- The front wall of a mobile robot's cabinet. It holds the operator's controls and frames the charging socket.
- Datum: y from the centreline, z from the floor.
- The cabinet's shell meets its back from z 172 up: 890 wide, top at z 590, upper corners cut 50 x 50. Below that, the frame's front wall stands 1 mm behind it. The base plate's top is at z 45; leg covers start at y ±446.
- Touch panel: cut-out 192 x 138, centred at y 0, z 509.
- Four buttons at y ±128, z 458 and 509, and a stop button at y −130, z 559, all for 22.3 holes.
- Charging socket behind: body 104 x 56, mouth 96 x 48, centred at y 0, z 138.
- Four posts on its back, at y ±383, z 402 and 548, carry about 6 kg of electronics.
- Black trim panels are bonded over the controls and the socket.
- 200 a year, indoors.

Everything on this wall is a cut-out in one plane, so it is a flat laser-cut sheet of 2 mm DC01, welded to the shell and powder coated. It has no bends: the shell's edge stiffens it at the top, and at the sides down to z 172. The 126 mm below that are a free flap, which a knock can push back 1 mm before it meets the frame's front wall.

The outline follows the shell. It runs down to z 46, 1 mm above the base plate, so one sheet closes the front from the controls to the socket.

The socket's window is 98 x 50 mm. That leaves 1 mm round the mouth and hides 3 mm of the socket's body on every side. The panel's cut-out has 1 mm corners, so the rectangular body of the touch panel goes in.

The posts are welded to the back and need no holes, so no screw heads lie on the front.

The model, in OpenSCAD:

```openscad
// Cabinet face, drawn lying flat: x is the robot's y, y is the height z above the floor, and +z looks into the cabinet. The sheet's middle lies on z = 0.

$fn = 96;

SKIN_T = 2;
SEAM = 1;
BASE_TOP = 45;
CAB_HALF = 445;
CAB_TOP = 590;
SHOULDER = 50;
PANEL_Z = 509;
PANEL_CUT = [192, 138];
DOCK_Z = 138;
DOCK_WINDOW = [104, 56];
BUTTON_HOLE = 22.3;  // IEC 60947-5-1
BUTTONS = [for (s = [-1, 1], z = [458, 509]) [s * 128, z]];
STOP_AT = [-130, 559];


// Round holes.
module holes(points, d) {
    for (p = points)
        translate(p) circle(d = d);
}


// A window with round corners.
module window(at, wide, high, radius) {
    translate(at)
        offset(r = radius)
            square([wide - 2 * radius, high - 2 * radius], center = true);
}


// Square at the foot, with rounded corners at the sloping shoulders.
module cabinet_outline(foot, radius = 5) {
    setback = radius * tan(22.5);
    hull()
        for (s = [-1, 1]) {
            translate([s * (CAB_HALF - radius), CAB_TOP - SHOULDER - setback])
                circle(radius);
            translate([s * (CAB_HALF - SHOULDER - setback), CAB_TOP - radius])
                circle(radius);
            polygon([[0, foot], [s * CAB_HALF, foot], [s * CAB_HALF, foot + radius]]);
        }
}


linear_extrude(SKIN_T, center = true)
    difference() {
        cabinet_outline(BASE_TOP + SEAM);
        window([0, PANEL_Z], PANEL_CUT[0], PANEL_CUT[1], 1);
        window([0, DOCK_Z], DOCK_WINDOW[0] - 6, DOCK_WINDOW[1] - 6, 2);
        holes([each BUTTONS, STOP_AT], BUTTON_HOLE);
    }
```
